This is the seat for a screwdriver's motor and gearbox, which float up and down 25 mm on a rail. Origin is the spindle axis at the gearbox's underside, y to the rear. The gearbox is 60 square with a 50 mm pilot, 3 deep, and M5 threads at x and y = ±24.75. A 20 mm chuck hangs through the middle. Below, a carrier plate 40 wide spans y = 35 to 45, with M4 threads at x = ±12 and 3 mm dowels at x = ±5, all at y = 40. Two rods with M5 threads 9.5 long stand at x = ±17, y = 58; springs 9.5 across surround them and press down with 40 N together. The fixed rail is 15 wide with its face at y = 56.5, on a plate at y = 69. Bit thrust is 71 N, torque 1.8 N m. Make 400 a year.

Gearbox, carrier and springs all meet on one level, so a single flat plate can join them: 62 x 97 x 10 mm, milled from 6061 and anodised. The gearbox's pilot sits in a bore of 50 mm, which puts the spindle on its axis. Two reamed holes on the carrier's dowels keep it there.

The springs press behind the rail's face, so the plate has to reach past the rail. An 18 mm notch lets the rail through with 1.5 mm free at each side and in front. The plate ends 3 mm short of the fixed plate.

Ten millimetres gives the rods' 9.5 mm threads their full length. It also leaves 4.5 mm under the gearbox's M5 heads, sunk from below, and 5 mm under the M4 heads, sunk from above.

The model, in CadQuery:

```python
"""Shelf."""

import math
import cadquery as cq

SIDES = (-1, 1)  # left, right
CLEARANCE = {2.5: 2.9, 3: 3.4, 4: 4.5, 5: 5.5, 6: 6.6, 8: 9}
COUNTERBORE = {3: 6.5, 4: 8, 5: 9.5}
LEAD_IN = 0.5
SMALL_DOWEL = (3, 10, 6)
DOWEL_FIT = 0.02
FLOAT_SCREWS = [(s * 12, 40) for s in SIDES]
FLOAT_DOWELS = [(s * 5, 40) for s in SIDES]
SHELF_W, SHELF_Y, SHELF_T, SHELF_NOTCH = 62, (-31, 66), 10, (18, 55)
RODS = [(s * 17, 58) for s in SIDES]
SERVO_PILOT = 50
SERVO_CIRCLE = 70

servo_side = SERVO_CIRCLE * math.cos(math.radians(45))
underside = cq.Plane(origin=(0, 0, -SHELF_T), xDir=(-1, 0, 0), normal=(0, 0, -1))

notch_end = SHELF_Y[1] + 5
notch = (
    cq.Workplane("XY")
    .center(0, (SHELF_NOTCH[1] + notch_end) / 2)
    .rect(SHELF_NOTCH[0], notch_end - SHELF_NOTCH[1])
    .extrude(-SHELF_T)
    .edges("|Z")
    .fillet(3.5)
)

shelf = (
    cq.Workplane("XY")
    .moveTo(0, sum(SHELF_Y) / 2)
    .rect(SHELF_W, SHELF_Y[1] - SHELF_Y[0])
    .extrude(-SHELF_T)
    .edges("|Z")
    .chamfer(3)
    .cut(notch)
)

# A bore with a lead-in.
shelf = shelf.pushPoints([(0, 0)]).cskHole(SERVO_PILOT, SERVO_PILOT + 2 * LEAD_IN, 90)
shelf = shelf.pushPoints(RODS).hole(5)
shelf = (
    shelf.copyWorkplane(cq.Workplane(underside))
    .rarray(servo_side, servo_side, 2, 2)
    .cboreHole(CLEARANCE[5], COUNTERBORE[5], 5.5)
)
shelf = (
    shelf.copyWorkplane(cq.Workplane("XY"))
    .pushPoints(FLOAT_SCREWS)
    .cboreHole(CLEARANCE[4], COUNTERBORE[4], 5)
)
# Reamed to slip over the dowel.
shelf = (
    shelf.copyWorkplane(cq.Workplane(underside))
    .pushPoints(FLOAT_DOWELS)
    .cskHole(SMALL_DOWEL[0] + DOWEL_FIT, SMALL_DOWEL[0] + 0.6, 90)
)

result = shelf
```
